Upper half of a bed actuator's body, dripped on indoors; 50,000 yearly. In mm, the lower half meets it at z=0, the screw's axis; x runs back to the rear pivot at 243.5, y toward the motor.

Inside lie guide tube (Ø30, floating ±5; its Ø38.8 spring washers seat at x=32.2 and 97.8, with Ø33.6 stop rings outside), bearing (Ø30, x=146–160), brake drum (Ø28, x=166–178; its Ø31 spring, x=169–173, has a leg along y at z=0 to an anchor at x=165–174, y=18.5–29), worm wheel (Ø39.5, x=178–190), worm bracket (top z=29.8 for y<19), clevis flange (Ø30, 24 across flats, x=215–219), motor (Ø58, y=33–120, axis x=184, z=22.8), switch board (x=109–158.5, y=28) and cable grommet (Ø13, x=151–155, y=110).

Both halves share 3,500 N from bearing to clevis, 4.6 N m, and at worst 8.3 kN on the rear ring.

A control box needs, on the arm's front, a lug 30 wide (y=60.5, z=26–48) and slot 41×3.5 (y=99.5, z=21.5); on top, at z=22.5, a catch 16×18×5.5 (x=151, y=23, turned 10°) and hole Ø4×6 (x=8, y=20.5).

The push has to get past the worm to reach the clevis. Three 3 mm struts therefore run over it, from 1.2 mm above the bracket up to the roof, and deeper gussets at both ends lead the force up and down again. Behind the bearing stands a 4 mm wall, pressed at 3,500 N / 291 mm² = 12 MPa over both halves.

PA6-GF30, injection moulded, gives seats, struts and the control box's mount in one piece. Walls are 2.5 mm, with 5° of draft outside and 0.5° on the ribs. The lug's underside and the slot lie across the tool's opening direction, so one slide that pulls forward forms both. The wall is thinned behind the lug, and where the thrust wall runs into it, because thick spots there would sink.

The edge is rebated 1.8 mm deep for a lip on the lower half, so a drip finds no straight way through the seam. Eight screws from below end in blind holes, which leaves the top closed.

CAD program (CadQuery, mm):

```python
"""Upper housing."""

import cadquery as cq
from math import asin, cos, degrees, hypot, pi, radians, tan

DECK = 22.5
LENGTH, HALF_WIDTH, ARM_X, ARM_Y = 223, 27, 147.5, 130
WALL, DRAFT, RIB_DRAFT, EDGE_R, ROOT_R, RIDGE_R = 2.5, 5, 0.5, 1.5, 0.8, 40
NOSE_PLAN = [(0, -HALF_WIDTH), (LENGTH, -HALF_WIDTH), (LENGTH, 44), (190, 44), (160, 53), (135, 34), (0, HALF_WIDTH)]
TOWER_PLAN = [(163.5, -HALF_WIDTH, 0), (205.5, -HALF_WIDTH, 0), (LENGTH, 29, 60), (LENGTH, 70, 400), (217, ARM_Y, 0), (ARM_X, ARM_Y, 0), (ARM_X, 20, 110)]  # x, y, blend radius
ROOF = [(-HALF_WIDTH, 47), (30, 54.5), (ARM_Y, 53.5)]
COLLAR_D, COLLAR_L, COLLAR_R = 43, 9.5, 4.5
LUG_SIDE, LUG_Y, LUG_W = [(152.5, 49), (145.5, 42), (146, 28), (151, 25)], 60.5, 30
LUG_RECESS_W, LUG_RECESS_H, LUG_RECESS_Z, LUG_RECESS_X = 23, 11, 35, 147.3
CATCH_AT, CATCH_SIZE, CATCH_TURN = (151, 23), (16, 18, 5.5), 10
SLOT_Y, SLOT_Z, SLOT_L, SLOT_H, SLOT_X = 99.5, 21.5, 41, 3.5, 150.7
LOCK_AT, LOCK_D, LOCK_DEPTH, LOCK_CHAMFER = (8, 20.5), 4, 6, 0.4
BEAD_Y = 39.5
BEAD_D = 1.2
CABLE_Y, CABLE_D = 110, 5.6
LIP_W, LIP_H, LIP_PLAY = 1.2, 1.5, 0.15
SCREW_L = 19
BOSS_D = 7.5
PILOT_D = 2.9
BOSS_WALL = 1.6
WELL_FLOOR = 9
BOSSES = [(20, -19.5, 0), (20, 19.5, 0), (110, -19.5, 0), (110, 19.5, 0), (204, -19.5, 0),
          (209.5, 26, 37), (162, 118.5, 37), (206, 118.5, 37)]  # x, y and the height where the halves' bosses meet
STROKE, TRIP, FLOAT = 200, 2.5, 5  # the tube trips a switch after TRIP and meets its stop after FLOAT
FREE_TRAVEL = STROKE - 2 * TRIP
ROD_D = 22
FLANGE_X, FLANGE_D, FLANGE_L, FLANGE_AF = 215, 30, 4, 24
TUBE_X = -101
TUBE_D = 30
TUBE_WALL = 1.5
TUBE_PLAY = 0.4
GUIDE_L = 27
NUT_L = 13.5
NUT_TAIL_D = 22
WASHER_T = 2
ROD_END = TUBE_X + GUIDE_L + FREE_TRAVEL
NUT_X = ROD_END + WASHER_T
RIM_X = NUT_X + NUT_L - (TUBE_D - NUT_TAIL_D) / 2 + TUBE_WALL
SPRING_L = 29
ABUTMENT_T = 1.5
RING_X = 65
RING_T = 1.5
RING_D = 33.6
RING_PITCH = SPRING_L + 2 * ABUTMENT_T + RING_T
RINGS_X = [RING_X + k * RING_PITCH for k in (-1, 0, 1)]
BEARING_X = 146
BEARING_D = 30
BEARING_W = 14
SHOULDER_D = 23
MOTOR_X = 184
MODULE = 1.5
TEETH = 24
WORM_PITCH_D = 9
WHEEL_W = 12
HELIX = degrees(asin(MODULE / WORM_PITCH_D))
WORM_LEAD = pi * MODULE / cos(radians(HELIX))
WHEEL_R = TEETH * WORM_LEAD / (2 * pi)
CENTRES = WHEEL_R + WORM_PITCH_D / 2
DRUM_D = 28
BRAKE_WIRE = 1.5
BRAKE_PITCH = 2
MOTOR_Y = 33
CAN_D = 58
CAN_L = 59
BRUSH_D = 48
MOTOR_PCD = 29
PLATE_FRONT = -20
TIP_LUG_R = 6
AXLE_BOSS = (8.5, 18.5)
BRIDGE_TOP = CENTRES + TIP_LUG_R + 1
ANCHOR_W = 9
BOARD_Y = 28.8
BOARD_T = 1.2
BOARD_FROM = -27.5
BOARD_TO = 22
BOARD_H = 27
NOTCH_DEPTH = 2
CAM_X = RIM_X + 2.5  # about here the guide tube's rear end works the limit switches: the outer one TRIP ahead, the inner one TRIP behind
GROMMET_D, GROMMET_L, GROMMET_X = 13, 4, 150.7
RIB, FRONT_WALL_T, THRUST_T, RIB_Y = 1.6, 3, 4, (19, 23)
UPPER_STRUTS_Y = [(-13, -10), (4, 7), (15, 18)]
GEAR_PLAY = 1.2
TIP_PLAY = 0.9
END_PLAY = 0.2
WHEEL_ROOM = WHEEL_W / 2 + 2
STOP_T, BRACE_Y, BRACE_L, BRACE_SHORT = 3, 9, 24, 13.5
SPRING_SEAT, RING_STOP = RING_PITCH - RING_T / 2 + END_PLAY, RING_PITCH + RING_T / 2 + FLOAT + 0.1
BEARING_END = BEARING_X + BEARING_W
FRONT_GUSSET, REAR_GUSSET = (BEARING_END, MOTOR_X - WHEEL_ROOM - 0.7), (MOTOR_X + AXLE_BOSS[1] + GEAR_PLAY, FLANGE_X)
CAGE_RIBS = [(SPRING_SEAT, RIB, -30, 40, 0), (RING_STOP, STOP_T, -30, 40, 0), *[(SPRING_SEAT + 1, BRACE_L, y - RIB / 2, y + RIB / 2, BRACE_SHORT) for y in (-BRACE_Y, BRACE_Y)]]
RIBS = [
    *[(*sorted((RING_X + way * x, RING_X + way * (x + length))), *rest) for x, length, *rest in CAGE_RIBS for way in (1, -1)],  # spring seats, tube guides and stops, braces
    (BOSSES[3][0] - RIB / 2, BOSSES[3][0] + RIB / 2, BOSSES[3][1], 40, 0),  # board's front seat
    (BEARING_X - FRONT_WALL_T, BEARING_X, -30, 50, 0), (BEARING_X + 5.5, BEARING_END - 5.5, -30, RIB_Y[1], 0),  # bearing box
    (BEARING_END, BEARING_END + THRUST_T, -30, RIB_Y[1], 0), (BEARING_X - 1, BEARING_END + 1, *RIB_Y, 0),
    (FLANGE_X - THRUST_T, LENGTH, -FLANGE_D / 2, FLANGE_D / 2, 0), (FLANGE_X - THRUST_T, FLANGE_X, -30, 0, 0),  # clevis box
    *[(ARM_X, GROMMET_X + GROMMET_L + RIB, y, y + RIB, 0) for y in (CABLE_Y - 3.8 - RIB, CABLE_Y + 3.8)],  # grommet's seat
]
CRADLES_Y, CAN_STOP = (MOTOR_Y + 17, MOTOR_Y + CAN_L - 9), MOTOR_Y + CAN_L + 0.4
UPPER_RIBS = [
    # thrust struts over the worm; their front gussets end above the brake spring's leg and its anchor
    *[(x0, x1, *y, short) for y in UPPER_STRUTS_Y for x0, x1, short in ((*FRONT_GUSSET, ANCHOR_W / 2), (*REAR_GUSSET, 0), (BEARING_END, FLANGE_X, BRIDGE_TOP + GEAR_PLAY))],
    *[(MOTOR_X - 25, LENGTH, y, y + RIB, CENTRES + 3) for y in (*CRADLES_Y, CAN_STOP)],  # motor cradles and rear stop
    (ARM_X, MOTOR_X + PLATE_FRONT - 1, MOTOR_Y - 0.5 - RIB, MOTOR_Y - 0.5, CENTRES),  # motor's front stop
]


def blended(corners):
    """A flat face whose corners are given as x, y and blend radius."""
    face = cq.Face.makeFromWires(cq.Wire.makePolygon([cq.Vector(x, y, 0) for x, y, r in corners], close=True))
    for x, y, r in corners:
        if r:
            corner = min(face.Vertices(), key=lambda v: hypot(v.X - x, v.Y - y))
            face = face.fillet2D(r, [corner])
    return face


def peg(x, y, d, tip, root, angle=RIB_DRAFT):
    """An upright cone, d across at its tip and wider toward its root."""
    height = abs(root - tip)
    return cq.Solid.makeCone(d / 2, d / 2 + height * tan(radians(angle)), height, cq.Vector(x, y, tip), cq.Vector(0, 0, root - tip))


def bore(d, x0, x1, y=0):
    """A cylinder that lies along x in the seam."""
    return cq.Workplane("YZ", origin=(x0, y, 0)).circle(d / 2).extrude(x1 - x0)


def plans(inset):
    """The nose and the motor tower in the seam's plane."""
    faces = [blended([(x, y, 0) for x, y in NOSE_PLAN]), blended(TOWER_PLAN)]
    if inset:
        faces = [cq.Face.makeFromWires(face.outerWire().offset2D(-inset, "intersection")[0]) for face in faces]
    return faces


def hull(inset=0):
    """The solid form of the upper half, or the room so far inside it."""
    nose_plan, tower_plan = plans(inset)
    nose = cq.Workplane(obj=nose_plan).extrude(DECK - inset, taper=DRAFT).edges("not <Z").fillet(EDGE_R)
    gable = (
        cq.Workplane("YZ")
        .polyline([(-HALF_WIDTH, -1), (ARM_Y, -1), *[(y, z - inset) for y, z in ROOF[::-1]]])
        .close()
        .extrude(LENGTH + 1)
        .edges("|X")
        .edges(">Z")
        .fillet(RIDGE_R)
    )
    tower = (
        cq.Workplane(obj=tower_plan)
        .extrude(ROOF[1][1] + 1, taper=DRAFT)
        .intersect(gable)
        .edges("not <Z")
        .fillet(EDGE_R)
    )
    return tower.union(nose)


def rib(x0, x1, y0, y1, short):
    """A drafted rib from the roof toward the seam."""
    root = ROOF[1][1]
    grow = 2 * (root - short) * tan(radians(RIB_DRAFT))
    return (
        cq.Workplane("YX", origin=((x0 + x1) / 2, (y0 + y1) / 2, root))
        .rect(y1 - y0 + grow, x1 - x0 + grow)
        .extrude(root - short, taper=RIB_DRAFT)
    )


def seam_band(outer, inner, height):
    """A strip that follows the wall between two insets: the lip's rebate."""
    blocks = []
    for inset in (outer, inner):
        nose, tower = [cq.Workplane(obj=plan).extrude(height) for plan in plans(inset)]
        blocks.append(nose.union(tower))
    return blocks[0].cut(blocks[1])


def collared():
    """The half's solid form, with its part of the round collar where the guide tube leaves."""
    section = blended([(WALL, 0, 0), (WALL, COLLAR_D / 2, 0), (1 - COLLAR_L, COLLAR_D / 2, COLLAR_R), (-COLLAR_L - 1, 0, 0)])

    def at_root(edge):
        middle = edge.positionAt(0.5)
        return 0.2 < middle.x < WALL and abs(hypot(middle.y, middle.z) - COLLAR_D / 2) < 0.05

    return (
        cq.Workplane(obj=section)
        .revolve(180, (0, 0, 0), (1, 0, 0))
        .union(hull())
        .edges()
        .filter(at_root)
        .fillet(ROOT_R)
    )


def seats():
    """What the two halves close round: tube, bearing, wheel, rear clevis, board, motor and cable."""
    # keeps the collar's wall even
    section = blended([(0, 0, 0), (-0.5, COLLAR_D / 2 - WALL, 0), (1 + WALL - COLLAR_L, COLLAR_D / 2 - WALL, COLLAR_R - WALL), (WALL - COLLAR_L - 1, 0, 0)])
    hollow = cq.Workplane(obj=section).revolve(360, (0, 0, 0), (1, 0, 0))
    flange = (
        cq.Workplane(origin=(FLANGE_X + FLANGE_L / 2 + 0.05, 0, 0))
        .rect(FLANGE_L + 0.35, FLANGE_AF + 0.35)
        .extrude(DECK - WALL, taper=RIB_DRAFT)
    )
    board = (
        cq.Workplane(origin=(CAM_X + (BOARD_FROM + BOARD_TO) / 2, BOARD_Y - BOARD_T / 2, 0))
        .rect(BOARD_TO - BOARD_FROM + 1, BOARD_T + 0.3)
        .extrude(BOARD_H / 2 - NOTCH_DEPTH + 0.3, taper=RIB_DRAFT)
    )
    return [
        hollow,
        bore(TUBE_D + TUBE_PLAY, -2 * COLLAR_L, CAM_X),
        *[bore(RING_D + GEAR_PLAY, x - FLOAT - 0.75, x + FLOAT + 0.75) for x in RINGS_X[::2]],
        bore(SHOULDER_D, BEARING_X - FRONT_WALL_T - 1, BEARING_END + THRUST_T + 1),
        bore(BEARING_D, BEARING_X - END_PLAY, BEARING_END),
        bore(DRUM_D + 2 * GEAR_PLAY, BEARING_END + THRUST_T + END_PLAY, MOTOR_X),
        bore(DRUM_D + 2 * (BRAKE_WIRE + GEAR_PLAY), MOTOR_X - MOTOR_PCD / 2 - BRAKE_PITCH, MOTOR_X),
        bore(2 * (WHEEL_R + MODULE + TIP_PLAY), MOTOR_X - WHEEL_ROOM, MOTOR_X + WHEEL_ROOM),
        bore(ROD_D + 0.2, FLANGE_X + 1, LENGTH + 1),
        bore(CABLE_D + 0.2, ARM_X - 1, GROMMET_X + GROMMET_L + RIB + 1, CABLE_Y),
        bore(GROMMET_D - 1, GROMMET_X, GROMMET_X + GROMMET_L, CABLE_Y),
        *[cq.Solid.makeCylinder(d / 2, length, cq.Vector(MOTOR_X, MOTOR_Y, CENTRES), cq.Vector(0, 1, 0)) for d, length in ((CAN_D, CAN_L), (BRUSH_D + 1, CAN_L + 5))],
        flange,
        board,
    ]


def arm_face(z):
    return ARM_X + z * tan(radians(DRAFT))


def catch(inset=0):
    """The block on the deck that the control box latches behind."""
    plan = cq.Sketch().rect(CATCH_SIZE[0] - 2 * inset, CATCH_SIZE[1] - 2 * inset, CATCH_TURN).vertices().fillet(2)
    return (
        cq.Workplane(origin=(*CATCH_AT, DECK - 1 - inset))
        .placeSketch(plan)
        .extrude(CATCH_SIZE[2] + 1, taper=DRAFT)
        .faces(">Z")
        .edges()
        .fillet(1)
    )


def lug_relief():
    """The wall is thinned behind the lug so that it doesn't sink"""
    return (
        cq.Workplane(origin=(ARM_X + WALL / 2 + 0.1 + LUG_W / 2, LUG_Y, 0))
        .rect(LUG_W, LUG_W + 8)
        .extrude(LUG_SIDE[0][1] - 2, taper=DRAFT)
    )


def thrust_relief():
    """The tower's wall is thinned where the thrust wall runs into it"""
    height, width = ROOF[0][1] + 1, DRUM_D - 2 * WALL
    patch = (
        cq.Workplane(origin=(ARM_X + DRUM_D / 2, -3.5 * WALL + width / 2, 0))
        .rect(DRUM_D, width)
        .extrude(height, taper=DRAFT)
    )
    return cq.Workplane(obj=plans(WALL / 2 + 0.1)[1]).extrude(height, taper=DRAFT).intersect(patch)


room = (
    hull(WALL)
    .union(catch(WALL))
    .union(lug_relief())
    .union(thrust_relief())
    .cut(cq.Workplane().newObject([rib(*r).val() for r in RIBS + UPPER_RIBS]))
    .cut(cq.Workplane().newObject([peg(x, y, BOSS_D, z, ROOF[1][1]) for x, y, z in BOSSES]))
    .cut(peg(*LOCK_AT, LOCK_D + 2 * BOSS_WALL, DECK - LOCK_DEPTH - BOSS_WALL, DECK))
)

lug_sides = (
    cq.Workplane("ZY", origin=(LUG_SIDE[0][0], LUG_Y, LUG_RECESS_Z))
    .rect(2 * LUG_W, LUG_W)
    .extrude(10, taper=2 * DRAFT)
)
lug = (
    cq.Workplane("XZ", origin=(0, LUG_Y, 0))
    .polyline(LUG_SIDE)
    .close()
    .extrude(LUG_W, both=True)
    .intersect(lug_sides)
    .edges()
    .filter(lambda e: e.Center().x < LUG_SIDE[3][0] + 0.1)
    .fillet(1)
)

part = collared().union(lug).union(catch())
deck = part.faces(cq.selectors.NearestToPointSelector((RING_X, 0, DECK)))
risers = part.faces().filter(lambda face: face.BoundingBox().zmax > DECK + 1)
riser_edges = risers.edges().vals()
part = (
    deck.edges()
    .filter(lambda e: any(e.isSame(other) for other in riser_edges))
    .sort(lambda e: e.Center().y)
    .fillet(ROOT_R)
)
bead = cq.Solid.makeCylinder(
    BEAD_D / 2,
    ROOF[1][1] - DECK - 1,
    cq.Vector(arm_face(DECK - 1), BEAD_Y, DECK - 1),
    cq.Vector(tan(radians(DRAFT)), 0, 1),
)
part = part.union(bead).cut(room)
part = part.cut(seam_band(WALL - LIP_W - LIP_PLAY, WALL + 2 * LIP_PLAY, LIP_H + 2 * LIP_PLAY))
for x, y, z, width, height in ((LUG_RECESS_X, LUG_Y, LUG_RECESS_Z, LUG_RECESS_W, LUG_RECESS_H), (SLOT_X, SLOT_Y, SLOT_Z, SLOT_L, SLOT_H)):
    part = part.cut(
        cq.Workplane("YZ", origin=(x, y, z)).rect(width, height).extrude(-WALL - 0.5).edges("|X").fillet(0.5)
    )
lock_hole = [
    peg(*LOCK_AT, LOCK_D, DECK - LOCK_DEPTH, DECK + 1),
    peg(*LOCK_AT, LOCK_D, DECK - LOCK_CHAMFER, DECK + 1, 45),
]
pilots = [peg(x, y, PILOT_D - 0.2, z + SCREW_L - WELL_FLOOR + (4 if z else 10), z) for x, y, z in BOSSES]
part = part.cut(cq.Workplane().newObject(lock_hole + pilots))
for seat in seats():
    part = part.cut(seat)

result = part
```
